- The tread of a walking robot's foot, on dry indoor floors. It wears and is renewed by the owner's technicians.
- It is bonded under a flat aluminium foot plate whose underside is 41 mm below the ankle's roll axis.
- The plate's edge runs 3 mm inside this outline, with 8 mm corners (x forward of the ankle, ±y, in mm): (138, 21), (114, 41), (76, 52), (56, 50), (26, 44), (−2, 50), (−40, 57), (−66, 48), (−83, 24).
- Eleven screw heads sit sunk in the plate's underside and must not touch the floor.
- Load: 1.3 kN in a landing on one foot. The foot also tips onto its edges.
- Left and right feet are alike; 800 pieces a year.

Grip and a soft landing call for rubber, and a flat plate needs only a flat sheet. The sole is 4 mm thick and has the plate's own outline, so it supports the edges on which the foot tips and has no lip to catch.

On the full area of about 19,000 mm² a landing presses with 1,300 / 19,000 = 0.07 MPa. The sheet has no holes: it covers all the screw heads.

A steel-rule die cuts the outline in one stroke. The die costs little, and a moulded tread would need a real tool for a piece that is thrown away when worn. The outline is symmetric, so one die and one spare part serve both feet.

The model, in CadQuery:

```python
"""Sole."""

import cadquery as cq

SOLE = -45  # below the ankle roll axis
FOOT_OUTLINE = [(138, 21), (114, 41), (76, 52), (56, 50), (26, 44), (-2, 50), (-40, 57), (-66, 48), (-83, 24)]
RUBBER = 4
Z = cq.Vector(0, 0, 1)


def both_flanks(points):
    """A closed outline from its half, mirrored in the second coordinate."""
    return [*points, *((u, -v) for u, v in reversed(points))]


def grown(points, by):
    """The counterclockwise polygon with each side moved outward."""
    ring = [cq.Vector(*p) for p in points]
    normals = [(b - a).normalized().cross(Z) for a, b in zip(ring, ring[1:] + ring[:1])]
    return [
        (p + (m + n) * (by / (1 + m.dot(n)))).toTuple()[:2]
        for p, m, n in zip(ring, normals[-1:] + normals, normals)
    ]


result = (
    cq.Workplane("XY", origin=(0, 0, SOLE))
    .polyline(grown(both_flanks(FOOT_OUTLINE), -3))
    .close()
    .extrude(RUBBER)
    .edges("|Z")
    .fillet(8)
)
```
